- Where: on the kingpin of a heavy castor, between the fork's crown and the lower taper roller bearing.
- Heights are from the crown's top face. The bearing's inner ring starts at 12 mm; its face spans 52 to 64 mm in diameter.
- The kingpin is 50 mm in diameter.
- A bought lip seal, 70 x 90 x 10, sits in the housing from 2 to 12 mm. Its lip touches at about 7 mm and is 69.2 mm wide when free. It needs a track that turns with the fork.
- The castor's whole load, up to 25.4 kN, passes from the crown to the bearing here.
- The housing, with its seal fitted, is lowered over this piece from above.
- Grinding dust on the floor. Quantity: 160 a year.

One ring does both jobs: it carries the thrust and gives the seal its track. It is 12 mm high, to fill the space between crown and bearing, and 70 mm outside for the lip. On the bearing's face the load gives 25,400 / 1,093 = 23 MPa, which is little for steel.

Wear decides the material. Dust under a lip cuts a groove in soft steel, so I choose C45, turned from tube, hardened, and then ground on bore, track and both end faces. Hardening warps the ends a little, and they must be flat and parallel again, or the bearing's inner ring sits askew.

The bore is 50.2 mm, so the ring slides over the kingpin and can be replaced without a press. The upper outer edge has a 2 mm chamfer. It brings the diameter down to 66 mm, less than the free lip, so the seal spreads as it comes down and doesn't fold. The other edges are only broken by 0.5 mm.

CAD program (OpenSCAD, mm):

```openscad
// Swivel sleeve. It carries the load from the crown to the lower bearing, and the seal runs on it.

$fn = 180;

SEAT_PLAY = 0.2;
KINGPIN_D = 50;
SWIVEL_SEAL = [70, 90, 10];
SWIVEL_GAP = 2;

top = SWIVEL_GAP + SWIVEL_SEAL[2];

// The half section of a round piece from [diameter, z, chamfer] points.
module half_section(points) {
    n = len(points);
    spots = [for (p = points) [p[0] / 2, p[1]]];
    polygon([
        for (i = [0 : n - 1], beside = [spots[(i + n - 1) % n], spots[(i + 1) % n]])
            spots[i] + (beside - spots[i]) / norm(beside - spots[i]) * points[i][2]
    ]);
}

rotate_extrude()
    half_section([
        [KINGPIN_D + SEAT_PLAY, 0, 0.5],
        [SWIVEL_SEAL[0], 0, 0.5],
        [SWIVEL_SEAL[0], top, 2],
        [KINGPIN_D + SEAT_PLAY, top, 0.5]
    ]);
```
